Job: carry the magnetic flux round the outside of a small trip coil, from the foot of its fixed core to the sliding plunger at its top.

Take the coil's axis and the insulating plate below it as datum. The core's foot, 7.4 mm across, stands at height 1.0; a 1.9 mm plastic rod comes down through it and must pass on through the plate. The coil is 9.2 mm across and fills heights 2.75 to 15.5. Above it rises the plastic tube that guides the plunger, 6.8 mm across. The plunger inside is 4.9 mm across; it fills heights 9.4 to 17.4 at rest and drops 2.5 mm to the core. The cover's rib is at 17.0.

Everything on the axis is already assembled when your part goes on, from the +x side. The side walls are at x ±5.98; other parts leave 4.9 mm each way in y. The coil has 12 turns and must trip at about 52 A. Dry cabinet air; 1.5 million a year.

Flux needs a closed path in soft steel, and the part has to slide on sideways past a finished coil. Both are met by a U of 1 mm DC01 strip, blanked, bent and zinc plated against rust.

Both limbs are forks open towards -x. The lower slot is 2.6 mm wide: it clears the 1.9 mm rod, yet leaves steel under most of the core's 7.4 mm foot. The upper slot is 6.9 mm, just over the plunger's guide tube, so the air gap to the plunger is only 1.0 mm at rest. It doesn't stay so: this limb fills heights 15.8 to 16.8, and the plunger's top ends its stroke at 14.9, 0.9 mm below the limb and 1.3 mm from it on the slant. That costs pull late in the stroke, so whether 52 A still draws the plunger home must be measured before the yoke is tooled. If it doesn't, the plunger must reach 1.9 mm higher, and its tube and the cover with it.

The limbs are 14.8 mm apart inside, which leaves 0.3 mm above the coil. The web's inner face is at x 4.85, 0.24 mm from the winding, and its outer face at 5.85 is just inside the wall. At 9.2 mm wide the strip uses most of the 9.8 mm available and gives the web 9.2 mm² of section.

CAD program (FreeCAD, mm):

```python
"""Yoke. The coil's axis is at x = y = 0; the top of the insulating plate is at z = 19.6, not 0."""

import FreeCAD as App
import Part
from FreeCAD import Vector

contact_z = 17.2
contact_t = 1
plate_z = (contact_z + contact_t, 19.6)
coil_z = (22.35, 35.1)
yoke_t, yoke_x, yoke_w, yoke_hole = 1, (-4.2, 5.85), 9.2, 2.6


def span(size, middle=0):
    return middle - size / 2, middle + size / 2


def bar(a, b, width, w):
    """A round-ended bar or slot along x, from a to b, between the heights w."""
    r = width / 2
    outline = Part.Wire([
        Part.LineSegment(Vector(a, -r, w[0]), Vector(b, -r, w[0])).toShape(),
        Part.Arc(Vector(b, -r, w[0]), Vector(b + r, 0, w[0]), Vector(b, r, w[0])).toShape(),
        Part.LineSegment(Vector(b, r, w[0]), Vector(a, r, w[0])).toShape(),
        Part.Arc(Vector(a, r, w[0]), Vector(a - r, 0, w[0]), Vector(a, -r, w[0])).toShape(),
    ])
    return Part.Face(outline).extrude(Vector(0, 0, w[1] - w[0]))


def block(x, z, width, radius):
    """Box centred on y = 0, with its two edges along y at x[1] rounded."""
    box = Part.makeBox(x[1] - x[0], width, z[1] - z[0], Vector(x[0], -width / 2, z[0]))
    edges = [e for e in box.Edges
             if abs(e.CenterOfMass.x - x[1]) < 0.01 and abs(e.CenterOfMass.y) < 0.01]
    return box.makeFillet(radius, edges)


def bent(x, z, t, width):
    """U-shaped strip of thickness t with its legs' middles at the heights z, with an inner bend radius of t."""
    outer = block(x, (z[0] - t / 2, z[1] + t / 2), width, 2 * t)
    inner = block((x[0], x[1] - t), (z[0] + t / 2, z[1] - t / 2), width, t)
    return outer.cut(inner)


yoke_z = (plate_z[1] + yoke_t / 2, coil_z[1] + 0.3 + yoke_t / 2)
yoke_fork = 6.9

yoke = bent(yoke_x, yoke_z, yoke_t, yoke_w)
for width, z in zip((yoke_hole, yoke_fork), yoke_z):
    yoke = yoke.cut(bar(2 * yoke_x[0], 0, width, span(2, z)))

result = yoke.removeSplitter()
Part.show(result)
```
